The front plate of a subwoofer motor leads flux from the magnets to the voice coil and is also what the frame bolts to. Its back face, the datum, is glued to a ferrite ring of 190 mm outside and 90 mm inside diameter. A 74.2 mm steel pole stands in the centre; the coil round it measures 78.8 mm across and 82.7 mm in height, and must see a steady field over at least 22 mm each way. A plastic cover hooks inward 10.5 mm ahead of the datum, with a 184.3 mm bore and a 2.5 mm thick edge; its side wall is 196 mm inside. Six feet, 6 mm thick, rest on the front with M6x16 screws on a 152 mm circle, and lips of 184 mm bore reach 3 mm down round the plate. The joint takes 430 N along the axis and 1600 N sideways at the motor.

Steady force needs a coil that overhangs the gap. A 20 mm plate leaves (82.7 - 20) / 2 = 31.3 mm each way, beyond the 22 mm asked, and is thick enough for blind M6 threads.

The plate is mild steel, since it carries flux. Its 80 mm bore gives the coil 0.6 mm of clearance. Bore and magnet face are turned in one chucking so that the gap stands square to the magnets.

The outside has two diameters. The rear 10.5 mm is 192 mm across, and the cover's edge rests on that step. The front part is 183.9 mm and serves as the spigot for the frame's lips.

Through a 6 mm foot, an M6x16 screw reaches 10 mm into the plate. The threads are 12 mm deep, and the drill's point stops 3.5 mm short of the magnet face, so chips and thread lock stay out of the motor. The blank is a forged ring.

CAD program (FreeCAD, mm):

```python
"""Top plate."""

import FreeCAD as App
import Part
from FreeCAD import Vector

PAIRS, FIRST_PAIR = 6, 30
FOOT_Z = -138
PILOT_R = 92
SCREW_R = 76
PLATE_TAP = (6, 12, 5, 15)
COVER_Z = -145
COVER_T = 2.5
PLATE_R, PLATE_STEP_R, PLATE_T, GAP_R = 96, PILOT_R - 0.05, 20, 40  # the gap leaves 0.6 round the winding, 0.45 when it is hot
PLATE_Z = FOOT_Z - PLATE_T
STEP_H = COVER_Z - COVER_T - PLATE_Z


def tapped_hole(d, depth, drill, drilled):
    thread = Part.makeCylinder(d / 2, depth, Vector(0, 0, -depth))
    bore = Part.makeCylinder(drill / 2, drilled, Vector(0, 0, -drilled))
    tip = Part.makeCone(0, drill / 2, 0.3 * drill, Vector(0, 0, -drilled - 0.3 * drill))
    return thread.multiFuse([bore, tip]).removeSplitter()


plate = Part.makeCylinder(PLATE_R, STEP_H).fuse(Part.makeCylinder(PLATE_STEP_R, PLATE_T))
plate = plate.cut(Part.makeCylinder(GAP_R, PLATE_T + 2, Vector(0, 0, -1))).removeSplitter()
top_edges = [e for e in plate.Edges if e.BoundBox.ZMin > PLATE_T - 0.01]
plate = plate.makeChamfer(1, top_edges)

hole = tapped_hole(*PLATE_TAP).translated(Vector(SCREW_R, 0, PLATE_T))
holes = [
    hole.rotated(Vector(0, 0, 0), Vector(0, 0, 1), FIRST_PAIR + i * 360 / PAIRS)
    for i in range(PAIRS)
]

result = plate.cut(holes)
Part.show(result)
```
